A 15 inch touch screen sits behind an opening in a console of 2 mm aluminium sheet, which is powder coated. No fixing may show on the front. One of these parts stands at each of the screen's four sides, on the back of the sheet; it locates the screen's case and gives its clamp something to screw to.

- Case: 352 x 272 mm, 36 deep, 3.3 kg. The console is nearly upright, so the lower part carries the weight, 32 N.
- Clamp: two M4 screws 100 mm apart, 13 mm out from the case's side, even about its middle. The clamp is 2 mm thick and its screws are 8 mm long.
- A 100 N push near the screen's edge may pull on one clamp.
- At the right-hand side the console's earth lug needs an M4 screw in line with the clamp's, clear of the clamp, which is 130 mm long.
- Four per machine, 80 a year.

The console's sheet is too thin to thread: 2 mm gives under three turns of M4, and a through screw would show. A bar welded to the back solves both. It is aluminium, like the sheet, and is coated with it, with its threads masked.

The bar is laser cut from 8 mm plate and tapped. The clamp's screws reach 8 - 2 = 6 mm into it, or more than eight turns. It is 20 mm wide, and its inner edge lies 0.2 mm from the case, so four bars centre the screen and the lowest one carries its 32 N directly.

Its length is 148 mm: 130 along the clamp, and a tail of 18 at one end. The third thread lies in that tail, 9 mm beyond the clamp's end, where the earth lug can be reached with the clamp in place. Only the right-hand bar uses it. There a seat 12 mm across, round the thread, is masked too: powder coat insulates, and the earth lug must lie on bare metal. The other three have the same tail, so that one part fits all four sides.

CAD program (CadQuery, mm):

```python
"""Screen bar."""

import cadquery as cq

SCREEN_BAR_T, SCREEN_BAR_L, SCREEN_CLAMP_SCREWS = 8, 130, [(13, -50), (13, 50)]
SCREEN_BAR_TAIL = 18  # on the right-hand bar it carries the console's earth lug
CONSOLE_EARTH = (13, -(SCREEN_BAR_L + SCREEN_BAR_TAIL) / 2)

bar = (
    cq.Workplane("XY", origin=(0.2, -SCREEN_BAR_L / 2 - SCREEN_BAR_TAIL, 0))
    .box(20, SCREEN_BAR_L + SCREEN_BAR_TAIL, SCREEN_BAR_T, centered=False)
    .copyWorkplane(cq.Workplane("XY", origin=(0, 0, SCREEN_BAR_T)))
    .pushPoints(SCREEN_CLAMP_SCREWS + [CONSOLE_EARTH])
    .hole(4)  # M4
)

result = bar
```
